- Fixed core of a hand slide valve that joins a lifter's cups to its vacuum reservoir, or vents them.
- Datum: face of a 5 mm bracket with a 13.6 mm hole; z points outward. Behind the bracket is a G1/4 socket to the cups.
- At z 110 a G1/4 nut stops the sleeve and leads to the reservoir.
- Sleeve: 22 mm bore, z 16 to 96 at suction; slides 14 mm out to vent. Its 2.5 mm O-rings sit at z 22, 27 and 48 at suction, with a hollow from 30 to 45.
- A sprung 5 mm pin in the sleeve, at z 67 at suction, reaches to 5 mm from the axis. It must catch before suction begins and hold against 300 N; pushing to suction needs one hand.
- 0.8 bar vacuum; 150 a year.

Brass C360 slides well under O-rings and turns quickly from 25 mm hexagon bar, which leaves a spanner grip at the bracket. The barrel is 21.92 mm.

Two blind 7 mm bores, one from each end, open through rings of six 2 mm holes at z 31 and 44. At suction both rings lie in the sleeve's hollow. Sliding out, one O-ring shuts the cups off before another opens them to air. The holes are narrower than the O-ring's cord, so they do not nip it.

The pin rides on the barrel at vent, then drops onto a 17.5 mm step with 6.5 mm still to go, before suction starts. At home it enters a 9.5 mm groove and overlaps the wall by 3.35 mm. The groove leaves 1.25 mm of wall round the bore: 300 N gives 9 MPa of tension there and, as the pin bears on one side about 7 mm off the axis, some 36 MPa of bending: about 45 MPa in all, under half the brass's yield. 5 N·m on the nut gives 42 MPa of shear. The nut must not be tightened further.

The part in build123d (millimetres):

```python
"""Valve stem. Two blind bores, cups and reservoir, each open through a ring of cross holes.
The lock rides on the barrel at release, so one hand pushes the sleeve home; it drops on to the catch before suction begins, then into the groove,
whose wall it overlaps squarely by two thirds of its diameter."""

import math
from collections import namedtuple
from build123d import *

Thread = namedtuple("Thread", "d pitch core clear")
G14 = Thread(13.16, 1.337, 11.8, 13.6)  # G1/4 to ISO 228: the thread at both ends
G14_RELIEF_D = 11
RELIEF_W = 2.5
VALVE_TRAVEL = 14
SLEEVE_L = 80
SLEEVE_BORE = 22
STEM_PLAY = 0.08
COLLAR_AF = 25
COLLAR_L = 16
STEM_THREADS = (16, 12)
STEM_END = COLLAR_L + SLEEVE_L + VALVE_TRAVEL
STEM_BORE, CUP_PORTS_Z, TANK_PORTS_Z, CROSS_D, CROSS_HOLES = 7, 31, 44, 2, 6  # ports narrower than the O-ring's cord
LOCK_Z = 51
LOCK_PIN = 5
LOCK_GROOVE_D = 9.5
LOCK_GROOVE_W = 5.4
LOCK_CHAMFER = 0.6
CATCH_D, CATCH_TRAVEL, CATCH_BREAK = 17.5, 6.5, 0.3  # suction ends 4.3 from home and venting begins at 8.7: the pin drops on to this step between them
HERE = Location()
RIGHT = (1, 0, 0)
BACK = (0, 1, 0)
DOWN = (0, 0, -1)


def facing(point, out, side=None):
    """A place on a face, with z pointing out of it and x toward side."""
    return Plane(point, x_dir=side or (BACK if out[0] else RIGHT), z_dir=out).location


def half_section(points):
    with BuildSketch(Plane.XZ) as half:
        Polygon(*dict.fromkeys(points), align=None)
    return half.sketch


def turned(points, at=HERE, mode=Mode.ADD):
    revolve(at * half_section(points), Axis.Z.located(at), mode=mode)


def shaft(d, z0, z1, lead=(0, 0), at=HERE):
    """A cylinder, with a chamfer at either end."""
    r, (a, b) = d / 2, lead
    turned([(0, z0), (r - a, z0), (r, z0 + a), (r, z1 - b), (r - b, z1), (0, z1)], at)


def bore(d, z0, z1, lead=(0, 0), at=HERE):
    """A flat-ended hole, with a lead-in at either end."""
    r, (a, b) = d / 2, lead
    turned([(0, z0), (r + a, z0), (r, z0 + a), (r, z1 - b), (r + b, z1), (0, z1)], at, Mode.SUBTRACT)


def drill_point(d):
    return d / 2 / math.tan(math.radians(59))


def drilled(d, depth, at):
    turned([(0, 0), (d / 2, 0), (d / 2, -depth), (0, -depth - drill_point(d))], at, Mode.SUBTRACT)


def hexagon(af, z0, z1, at=HERE, mode=Mode.ADD):
    with BuildSketch(Plane(at).offset(z0)) as flats:
        RegularPolygon(af / 2, 6, major_radius=False)
    extrude(flats.sketch, z1 - z0, mode=mode)


start, end = -STEM_THREADS[0], STEM_END + STEM_THREADS[1]
with BuildPart() as stem:
    shaft(G14.d, start, -RELIEF_W, (1, 0))
    shaft(G14_RELIEF_D, -RELIEF_W, STEM_END + RELIEF_W)
    hexagon(COLLAR_AF, 0, COLLAR_L)
    shaft(SLEEVE_BORE - STEM_PLAY, COLLAR_L, STEM_END, (0, 1.5))
    shaft(G14.d, STEM_END + RELIEF_W, end, (0, 1))
    home, barrel = Pos(0, 0, COLLAR_L + LOCK_Z), (SLEEVE_BORE - STEM_PLAY) / 2
    rim, edge = barrel - LOCK_CHAMFER, barrel - CATCH_BREAK
    near, far, catch = -LOCK_GROOVE_W / 2, LOCK_GROOVE_W / 2, LOCK_PIN / 2 + CATCH_TRAVEL
    turned([(rim + 1, near - 1), (rim, near), (LOCK_GROOVE_D / 2, near), (LOCK_GROOVE_D / 2, far), (CATCH_D / 2, far),
            (CATCH_D / 2, catch), (edge, catch), (edge + 1, catch + 1)], home, Mode.SUBTRACT)
    drilled(STEM_BORE, CUP_PORTS_Z + CROSS_D - start, facing((0, 0, start), DOWN))
    drilled(STEM_BORE, end - TANK_PORTS_Z + CROSS_D, Pos(0, 0, end))
    for z in (CUP_PORTS_Z, TANK_PORTS_Z):
        for k in range(CROSS_HOLES):
            bore(CROSS_D, 2, SLEEVE_BORE, at=Rot(0, 0, k * 360 / CROSS_HOLES) * facing((0, 0, z), RIGHT))

result = stem.part
```
